Each rope drum shaft on our hoist runs in two plummer blocks, and each block needs a seat on the steelwork. The block's foot is 380 × 110 mm and 40 mm thick, held by two M24 bolts 320 mm apart; the shaft's axis is 112 mm above the foot's underside. Below lies a rectangular tube, 120 mm wide with a 6 mm wall, which runs lengthwise under the foot. Its ends are open, and the bolts lie 155 and 325 mm in from them.

The shaft presses down with up to 45 kN when the hoist pulls at its limit. Four seats go into a machine, 24 a year.

A 6 mm tube wall is too thin to hold an M24 thread, and a nut inside it would have to be held at arm's length through the tube's open end each time a block is fitted or changed. So the seat itself holds the bolts.

It is a 30 mm S355 plate with two M24 holes at 320 mm. A 65 mm bolt passes the block's 40 mm foot and goes 25 mm into the plate, without reaching the tube. At 400 mm long the plate stands 10 mm beyond the foot at each end. At 110 mm wide it matches the foot, and its long edges end over the tube's rounded corners, which leaves a groove there for the weld.

The 45 kN runs straight down into the tube's side walls. Plasma cuts the thick plate cheaply, and a jig places the holes. Welding may tilt the seat slightly; the self-aligning bearing in the block takes that up. It doesn't take up an uneven seat, onto which the bolts would bend the foot and pinch the bearing, and a rolled face isn't flat enough. So the plate is cut 35 mm thick, and once it is welded to its tube, and before the tube goes onto the steelwork, its top is milled down to 30 mm, flat to within 0.05 mm. The 5 mm to spare let the cutter clean the whole face and still leave the shaft at its height, and 5 mm remain between the bolt's end and the tube.

The part in build123d (millimetres):

```python
"""Bearing pad."""

from collections import namedtuple
from build123d import *

Plate = namedtuple("Plate", "w h t")  # a plate, centred on its own xy plane
BEARING_PAD = Plate(400, 110, 30)  # cut from 35 mm plate; its top is milled to this thickness once it is welded to its tube, flat to within 0.05
PLUMMER_BOLTS = [(-160, 0), (160, 0)]


def blank(plate):
    Box(*plate)


def holes(points, d):
    """Holes right through, along z."""
    with Locations(*points):
        Hole(d / 2)


def drilled_plate(plate, *patterns):
    """A rectangular plate with (points, diameter) hole patterns."""
    with BuildPart() as piece:
        blank(plate)
        for points, d in patterns:
            holes(points, d)
    return piece.part


result = drilled_plate(BEARING_PAD, (PLUMMER_BOLTS, 24))
```
